The last wheel of a steering servo turns the output shaft and also locates it. Heights are in mm from the wheel's lower face.

- Driver: steel pinion, 9 teeth, module 0.4, 20°, shift +0.45, centres 7.85, from 0 to 3.95. Ratio 29:9; 0.44 N m at stall.
- On the pinion's axis a 9.63 wheel turns from 3.95 to 5.6.
- A fixed bush, 6.0 bore, stands from 5.8 to 7.8 and takes 72 N sideways.
- The shaft, pressed in from above, has a knurl 4.18 across up to 3.8, then is 4.29 up to 8.4, where a 5 mm shoulder lands with up to 100 N.
- Fixed faces below (5.8 across) and above the teeth limit float to 0.15.
- A 1.5 x 6 steel pin at radius 3.9 hangs 2.6 below and meets end stops with 113 N.

Needed: 200,000 yearly.

The 3.6 mm face carries 440 / 5.8 = 76 N, about 126 MPa at the roots of module 0.4 teeth with a +0.25 shift. Brass C360 takes that, and cuts fast on a lathe and hob. Its flanks will bed in under repeated stalls, which I accept for the cost.

A long hub forms the 5.98 mm journal for the bush. Journal, rim and bores are cut in one chucking, so they run true to each other. Below the journal the hub is necked to 5.6 mm, and the passing wheel clears it by 0.23 mm.

The shaft's knurl grips in a 4.1 mm bore through the thick toothed body. The thin hub has a 4.3 mm bore that only guides the shaft, so pressing does not swell the journal. The stop pin's hole is 0.01 mm tight and lies under a tooth, where the rim is thickest.

The part in CadQuery (millimetres):

```python
"""Output wheel. Its hub is the journal, necked where the third gear's wheel passes. The stop pin's hole lies under a tooth."""

import math
import cadquery as cq

ROOF_Z = 28.8
RELIEF_H = 0.3
DECK_Z = 18
LEAD_IN = 0.3
RUN, END_FLOAT = 0.2, 0.15  # least gap between a wheel and what it passes, and each gear's axial play
GAP = RUN + END_FLOAT  # above a wheel, so that RUN is left when it floats up
STAGE_4 = (0.4, 9, 29, 0.45, 0.25, 0.012)  # steel on brass; 81 N at stall, 125 MPa at the wheel's roots
PRESSURE_ANGLE = 20
WHEEL_1_T = 1
WHEEL_2_T = 0.9
WHEEL_4_T = 3.6
WHEEL_1_Z = DECK_Z + RUN
WHEEL_2_Z = WHEEL_1_Z + WHEEL_1_T + GAP
WHEEL_4_Z = WHEEL_2_Z + WHEEL_2_T + GAP
PRESS = 0.01
RUNNING, BREAK = 0.02, 0.1  # play of the gears on their pins, of journal and motor nose; edge break
STOP_D = 1.5
STOP_R = 3.9
BUSH_Z = 26.6
BUSH_BORE = 6
NECK_D = 5.6
SEAT_D = 4.1
HUB_BORE = 4.3
BOSS_Z = ROOF_Z + RELIEF_H
JOURNAL_D = BUSH_BORE - RUNNING
HUB_TOP = BOSS_Z + BREAK


def wheel_of(stage):
    return stage[0], stage[2], stage[4], stage[5]


def tip_d(gear):
    """Pinions are topped by a tenth of the module, which keeps a land on their teeth."""
    module, teeth, shift, _ = gear
    return round(module * (teeth + 2 + 2 * shift - 0.2 * (teeth < 17)), 2)


def polar(radius, angle):
    return radius * math.cos(angle), radius * math.sin(angle)


def gear_outline(gear):
    """Involute teeth, the first on +X; each flank is an arc through three of its points."""
    module, teeth, shift, thinning = gear
    alpha = math.radians(PRESSURE_ANGLE)
    pitch = module * teeth / 2
    base, root, tip = pitch * math.cos(alpha), pitch - module * (1.25 - shift), tip_d(gear) / 2
    start = max(base, root)
    middle = (start + tip) / 2

    def half(radius):
        roll = math.acos(min(base / radius, 1))
        thickness = module * (math.pi / 2 + 2 * shift * math.tan(alpha)) - thinning
        return thickness / (2 * pitch) + math.tan(alpha) - alpha - math.tan(roll) + roll

    step = 2 * math.pi / teeth
    outline = cq.Workplane("XY").moveTo(*polar(root, -half(start)))
    for k in range(teeth):
        a = k * step
        if root < start:
            outline = outline.lineTo(*polar(start, a - half(start)))
        outline = (
            outline.threePointArc(polar(middle, a - half(middle)), polar(tip, a - half(tip)))
            .threePointArc(polar(tip, a), polar(tip, a + half(tip)))
            .threePointArc(polar(middle, a + half(middle)), polar(start, a + half(start)))
        )
        if root < start:
            outline = outline.lineTo(*polar(root, a + half(start)))
        outline = outline.threePointArc(polar(root, a + step / 2), polar(root, a + step - half(start)))
    return outline.close()


def socket(d, depth, lead=LEAD_IN):
    """A hole along +Z with a lead-in at its mouth."""
    return (
        cq.Workplane("XZ")
        .polyline([(0, 0), (d / 2 + lead * 0.6, 0), (d / 2, lead), (d / 2, depth), (0, depth)])
        .close()
        .revolve(360, (0, 0), (0, 1))
    )


hub = HUB_TOP - WHEEL_4_Z
neck = cq.Workplane("XY").circle(NECK_D / 2).extrude(hub)
journal = cq.Workplane("XY", origin=(0, 0, BUSH_Z - WHEEL_4_Z)).circle(JOURNAL_D / 2).extrude(HUB_TOP - BUSH_Z)

result = (
    gear_outline(wheel_of(STAGE_4))
    .extrude(WHEEL_4_T)
    .union(neck)
    .union(journal)
    .faces(">Z")
    .edges()
    .chamfer(RUN)
    .faces(">Z")
    .workplane(origin=(0, 0, hub))
    .cboreHole(SEAT_D, HUB_BORE, hub - WHEEL_4_T)
    .faces(">Z")
    .workplane(origin=(0, 0, hub))
    .cskHole(SEAT_D, HUB_BORE + 2 * RUN, 90)
    .cut(socket(STOP_D - PRESS, WHEEL_4_T, RUN).translate((STOP_R, 0, 0)))
)
```
